An air turbine's rotor needs a body. Datum: shaft axis and rear joint face; z forward, y up but leaning 25° left, x square to both.

- Discs: 68.5 mm across, z 3.0 to 10.8, 35,000 rpm; a 12 mm collar passes out in front.
- Front support at z 15: tail 19.95 × 1.4 mm; four M3 threads on a 28 mm circle, first at 20°, reachable only from inside. A 12.8 to 15.7 mm spring ring bears at z 13.5.
- Cover: 69.9 × 2.2 mm spigot, 70 × 1.5 mm O-ring, six M3 screws on an 86 mm circle, first at 30°.
- Air, 15 bar: R1/8 fitting along y at x -25, z 6.85, underside of its hexagon at y 41. Two press-in nozzles, 3.03 × 4 mm, at x -27, z 4.95 and 8.75.
- Two air-cooled heaters, 5.95 × 15 mm, 98 W together, radius 42.5 mm, 180 and 240°, 1.6 mm proud behind.
- Base 50 mm below; load 150 N down at z 7.5.
- Light; 400 yearly.

Heat must reach the air and the body must be light, so I turn it from 6061 aluminium bar, mill the inlet and polish the outside.

At 96 mm across it clears the base by 2 mm. The 70 mm chamber leaves 0.75 mm round the discs and a 13 mm wall, thick enough for the inlet thread. The front wall is 3.5 mm, which puts 0.7 mm in front of the discs. Its 12.5 mm hole leaves 0.25 mm round the collar, so little air reaches the bearings. Countersinks inside take the support's screws; the load puts only 1.1 N m on them.

The nozzles press into 3 mm seats in the port's floor, and 2.5 mm ducts lead on into the chamber. The spot face lies 1 mm below the hexagon, so the taper thread seals first.

A step 1.15 mm deep squeezes the O-ring by 0.35 mm. The 6 mm heater sockets stop 1.6 mm short of the front face.

CAD program (CadQuery, mm):

```python
"""Housing. Open toward -z; the inlet points along +y."""

import math

import cadquery as cq

M3 = 3
M3_CORE = 2.5
M3_CLEAR = 3.4
M3_SINK = 6.8
M3_TAP_DEPTH, M3_DRILL_DEPTH = 8, 10
BOSS_SCREWS = 4
TAIL_D = 20
RECESS = 1.5
HOUSING_PCD = 28
HOUSING_SCREW_ANGLE = 45
HOUSING_D = 96
HOUSING_L = 15
RIM_CHAMFER = 0.4
CHAMBER_D, HOUSING_WALL, SHAFT_HOLE_D = 70, 3.5, 12.5
SPIGOT_L = 2.2
COVER_PCD, COVER_SCREWS, COVER_SCREW_ANGLE = 86, 6, 30
GLAND_D = 74.2
GLAND = 1.15
INLET_TILT, INLET_OFFSET, INLET_HEIGHT, SPOT_D = 25, 25, 41, 12
PORT_D = 9.728
PORT_CORE = 8.8
MAKE_UP = 1  # room under the hexagon, so that the taper seals before it seats
PORT_TAP_DEPTH, PORT_DEPTH, DUCT_D, DUCT_END = 9.4, 10.8, 2.5, 19
NOZZLES, NOZZLE_PITCH, NOZZLE_OFFSET = 2, 3.8, 27  # side by side across the discs
NOZZLE_D = 3
NOZZLE_SEAT_L = 4.5
CHAMBER_W = HOUSING_L - HOUSING_WALL - SPIGOT_L
INLET_Z = SPIGOT_L + CHAMBER_W / 2
CARTRIDGE_PCD, CARTRIDGE_ANGLES, SOCKET_D, SOCKET_DEPTH = 85, (180, 240), 6, 13.4


def tapped_holes(part, face, pcd, count, start_angle=0):
    """Blind M3 holes into a face whose normal points out of the metal."""
    return (
        part.copyWorkplane(face)
        .polarArray(pcd / 2, start_angle, 360, count)
        .circle(M3 / 2)
        .cutBlind(-M3_TAP_DEPTH)
        .polarArray(pcd / 2, start_angle, 360, count)
        .circle(M3_CORE / 2)
        .cutBlind(-M3_DRILL_DEPTH)
    )


UNDERSIDE = cq.Workplane(cq.Plane((0, 0, 0), (1, 0, 0), (0, 0, -1)))
INLET = cq.Workplane(
    cq.Plane((-INLET_OFFSET, INLET_HEIGHT, INLET_Z), (1, 0, 0), (0, 1, 0))
)  # the underside of the fitting's hexagon
SOCKETS = [
    (CARTRIDGE_PCD / 2 * math.cos(math.radians(angle)), CARTRIDGE_PCD / 2 * math.sin(math.radians(angle)))
    for angle in CARTRIDGE_ANGLES
]

floor = HOUSING_L - HOUSING_WALL
housing = (
    cq.Workplane("XZ")
    .polyline([
        (SHAFT_HOLE_D / 2, floor),
        (CHAMBER_D / 2, floor),
        (CHAMBER_D / 2, GLAND),
        (GLAND_D / 2, GLAND),
        (GLAND_D / 2, 0),
        (HOUSING_D / 2 - RIM_CHAMFER, 0),
        (HOUSING_D / 2, RIM_CHAMFER),
        (HOUSING_D / 2, HOUSING_L - RIM_CHAMFER),
        (HOUSING_D / 2 - RIM_CHAMFER, HOUSING_L),
        (TAIL_D / 2, HOUSING_L),
        (TAIL_D / 2, HOUSING_L - RECESS),
        (SHAFT_HOLE_D / 2, HOUSING_L - RECESS),
    ])
    .close()
    .revolve(360, (0, 0, 0), (0, 1, 0))
)
housing = tapped_holes(housing, UNDERSIDE, COVER_PCD, COVER_SCREWS, COVER_SCREW_ANGLE)
housing = (
    housing.copyWorkplane(cq.Workplane("XY"))
    .pushPoints(SOCKETS)
    .circle(SOCKET_D / 2)
    .cutBlind(SOCKET_DEPTH)  # reamed for a 6 mm cartridge
)
housing = (
    housing.copyWorkplane(UNDERSIDE.workplane(offset=-floor))
    .polarArray(HOUSING_PCD / 2, INLET_TILT - HOUSING_SCREW_ANGLE, 360, BOSS_SCREWS)
    .cskHole(M3_CLEAR, M3_SINK, 90, depth=HOUSING_WALL)
)
housing = (
    housing.copyWorkplane(INLET.workplane(offset=-MAKE_UP))
    .circle(SPOT_D / 2)
    .cutBlind(MAKE_UP + HOUSING_D / 2)
    .copyWorkplane(INLET)
    .circle(PORT_D / 2)
    .cutBlind(-PORT_TAP_DEPTH)
    .copyWorkplane(INLET)
    .circle(PORT_CORE / 2)
    .cutBlind(-PORT_DEPTH)
)
housing = (
    housing.copyWorkplane(INLET.workplane(offset=-PORT_DEPTH))
    .center(INLET_OFFSET - NOZZLE_OFFSET, 0)
    .rarray(1, NOZZLE_PITCH, 1, NOZZLES)
    .circle(NOZZLE_D / 2)
    .cutBlind(-NOZZLE_SEAT_L)
    .rarray(1, NOZZLE_PITCH, 1, NOZZLES)
    .circle(DUCT_D / 2)
    .cutBlind(DUCT_END + PORT_DEPTH - INLET_HEIGHT)
)

result = housing
```
